A robot's column turns on its base about a vertical axis. Thirteen cables, a bundle 39 mm across, rise through the middle of the gearing, which runs in oil. This part keeps cables and oil apart. Heights are from the ledge in the base on which it stands.

- Base: bore 60 H7 from 0 to 16 mm; the ledge is open 54 mm wide below.
- Around it, from 34 to 121 mm, turns a hollow gear shaft with a 64 mm bore, at up to 1,100 rpm. No contact.
- A shaft seal 60 × 75 × 8 in the column, from 127 to 135 mm, slides on it at up to 200°/s, ±185°.
- A rubber grommet with a 54 mm neck and a lip 59 mm wide plugs into the top. The column, with its seal, is then lowered over both.
- The cables turn aside above 140 mm.
- It must stay fast and oil-tight in the base, from 5 to 55 °C.
- 1,500 a year.

The seal fixes the outside at 60 mm and the grommet the bore at 54, so the wall is 3 mm. That leaves about 2 mm all round to the spinning gear shaft.

I take C45 tube, turned half in each chucking. The lip slides at only 3.5 rad/s × 30 mm = 0.1 m/s, so a ground surface is enough and hardening can be saved.

One diameter, 60.06 mm, runs the whole length but for the last 4 mm at the top. At the foot it is a press fit in the 60 H7 bore, 16 mm long, which holds the tube and keeps oil from creeping past; at the top it is the seal's track. No shoulder is needed, as the tube stands on the base's ledge.

The length is 136 mm, so the end stands 1 mm above the seal. Chamfers of 1 mm at the foot lead the tube into its bore, but at the top this is too little for the seal's lip. A 60 mm seal wants a lead-in from 56 mm at 15 to 30°; such a chamfer starts at 58 mm and 45°, so the lip could catch and roll over as the column comes down, and then leak oil onto the cables. So the top tapers to 56 mm over the last 4 mm, which is 27°, and the taper's edges are polished smooth. It starts at 132 mm; the lip faces the oil below and runs at about 130 mm, still on the full diameter. The bore's chamfer at the top is only 0.3 mm, which leaves an end face 0.7 mm wide.

The grommet's lip, at 59 mm, would stand out over this end and catch the seal in its turn. I ask the grommet's designer for a lip of 56 mm, which still rests on the end face.

CAD program (CadQuery, mm):

```python
"""Cable tube."""

import cadquery as cq

PRESS = 0.06

MAIN_REDUCER_LENGTH = 56  # seat to output face
PEDESTAL_PLATE = 22
CABLE_TUBE, CABLE_TUBE_BORE, CABLE_TUBE_TOP = 60, 54, 349
DECK_Z = 287
PEDESTAL_TOP = DECK_Z - MAIN_REDUCER_LENGTH

CABLE_TUBE_FROM = PEDESTAL_TOP + 4 - PEDESTAL_PLATE
SEAL_LEAD, TOP_CHAMFER = (56, 4), 0.3  # the taper that leads the seal's lip on, its edges polished smooth: diameter at the end, length; the bore's chamfer there


def cable_tube_profile(c=1):
    """A sleeve with a taper at its top for the seal's lip."""
    r, b, top, (end, taper) = (CABLE_TUBE + PRESS) / 2, CABLE_TUBE_BORE / 2, CABLE_TUBE_TOP - CABLE_TUBE_FROM, SEAL_LEAD
    return [
        (b + c, 0),
        (r - c, 0),
        (r, c),
        (r, top - taper),
        (end / 2, top),
        (b + TOP_CHAMFER, top),
        (b, top - TOP_CHAMFER),
        (b, c),
    ]


tube = cq.Workplane("XZ").polyline(cable_tube_profile()).close().revolve(360, (0, 0), (0, 1))

result = tube
```
